A robot's wrist swings in a fork. On one side it hangs on this hollow journal, with another drive shaft running through it. Datum: the wrist centre; distances run outward along the swing axis.

The wrist body's face is at 42 mm, with a 40 mm bore and six M4 threads on a 50 mm circle. The fork's cheek has a 63 mm bore, through which the part is fitted. The cap that closes it afterwards holds a lip seal for a 42 mm shaft, lip at about 55, and a 35×47×7 bearing from 62 to 69.

Inside go a 20×30×7 seal from 34 to 41 and two 15×24×5 bearings, from 42 to 47 and from 72 to 77, with a spacer of 17.8 mm diameter between. The bearing load is about 0.6 kN. It swings ±135° at up to 370°/s; wash water reaches the outer seal. 400 a year.

Everything here is round and on one axis, so it is turned, from stainless X46Cr13 (1.4034), which hardens to 55 HRC for the seal. C45 would harden as well, but it rusts, and wash water wets 8 mm of the bare ground land, from the flange to the lip; rust there would wear the lip, and the seal would then leak.

An 8 mm long spigot centres it in the wrist's 40 mm bore. The flange is 59 mm across and 5 mm thick: large enough for the screws on the 50 mm circle, yet able to pass the cheek's 63 mm bore.

Outward follows the 42 mm seal land, 10.5 mm long, with the lip well inside it. A 20° cone then leads down, so the lip slides on without being cut. The whole part is hardened, not the land alone, since this steel resists rust well only when hard; it is tempered below 200 °C, which keeps it so. The land is then ground in one set-up with the 35 mm journal, so both run true. Hardening warps the part a little, so the spigot, the flange's face against the wrist and the bearing seats inside are finished after it too.

Inside, the bore narrows to 21 mm between the two 24 mm bearing seats. That leaves a shoulder for each outer ring and room for the spacer, and 7 mm of wall under the main journal.

The model, in CadQuery:

```python
"""Trunnion."""

import math
import cadquery as cq

PLAY = 0.03
LEAD_IN = 0.5
SEAL_SLOPE = math.tan(math.radians(20))

CLEARANCE = {3: 3.4, 4: 4.5, 5: 5.5, 6: 6.6, 8: 9, 10: 11, 12: 13.5}

TRUNNION_BORE = 40
TIGHT = 0.01  # journals are k5
SHAFT_BEARING, SUPPORT_BEARING, SHAFT_SEAL = (15, 24, 5), (35, 47, 7), (20, 30, 7)  # 6802 and 6807; the lip seal keeps the wrist's grease from bearings and belt
TRUNNION_Z = 34
CHEEK_SEAL, CHEEK_LAND_L, CHEEK_CONE = (42, 55, 8), 10.5, 4.5  # its lip faces the fork's gap, and keeps water from the 6807, the belt and the motors; the part is of stainless X46Cr13, hardened right through to 55 HRC, and the land is plunge-ground

spigot = (TRUNNION_BORE - PLAY) / 2
flange = 59 / 2
land = CHEEK_SEAL[0] / 2
journal = (SUPPORT_BEARING[0] + TIGHT) / 2
nose = 32 / 2
seal_seat = SHAFT_SEAL[1] / 2
bearing_seat = SHAFT_BEARING[1] / 2
bore = 21 / 2

# heights of the outer shoulders
flange_z = TRUNNION_Z + 8
land_z = flange_z + 5
cone_z = land_z + CHEEK_LAND_L
journal_z = cone_z + CHEEK_CONE
nose_z = journal_z + 8
end = nose_z + 7

# heights of the inner shoulders
lower_seat_z = TRUNNION_Z + SHAFT_SEAL[2]
bore_z = lower_seat_z + 6.05
upper_seat_z = bore_z + 24.9

# chamfers at the low shoulders
journal_lead = 0.3 * (journal - nose)
bore_lead = 0.3 * (bearing_seat - bore)

# corners (r, z), with the square outer corners chamfered
corners = [
    # outside, upwards
    (spigot - LEAD_IN, TRUNNION_Z),
    (spigot, TRUNNION_Z + LEAD_IN),
    (spigot, flange_z),
    (flange - LEAD_IN, flange_z),
    (flange, flange_z + LEAD_IN),
    (flange, land_z - LEAD_IN),
    (flange - LEAD_IN, land_z),
    (land, land_z),
    (land, cone_z),
    (land - CHEEK_CONE * SEAL_SLOPE, journal_z),
    (journal, journal_z),
    (journal, nose_z - journal_lead),
    (journal - journal_lead, nose_z),
    (nose, nose_z),
    (nose, end - LEAD_IN),
    (nose - LEAD_IN, end),
    # inside, downwards
    (bearing_seat + LEAD_IN, end),
    (bearing_seat, end - LEAD_IN),
    (bearing_seat, upper_seat_z),
    (bore + bore_lead, upper_seat_z),
    (bore, upper_seat_z - bore_lead),
    (bore, bore_z + bore_lead),
    (bore + bore_lead, bore_z),
    (bearing_seat, bore_z),
    (bearing_seat, lower_seat_z + LEAD_IN),
    (bearing_seat + LEAD_IN, lower_seat_z),
    (seal_seat, lower_seat_z),
    (seal_seat, TRUNNION_Z + LEAD_IN),
    (seal_seat + LEAD_IN, TRUNNION_Z),
]

trunnion = cq.Workplane("XZ").polyline(corners).close().revolve(360, (0, 0), (0, 1))

# flange screws
flange_holes = (
    cq.Workplane("XY", origin=(0, 0, land_z))
    .polarArray(50 / 2, 0, 360, 6)
    .circle(CLEARANCE[4] / 2)
    .extrude(-(5 + 0.5))
)

result = trunnion.cut(flange_holes)
```
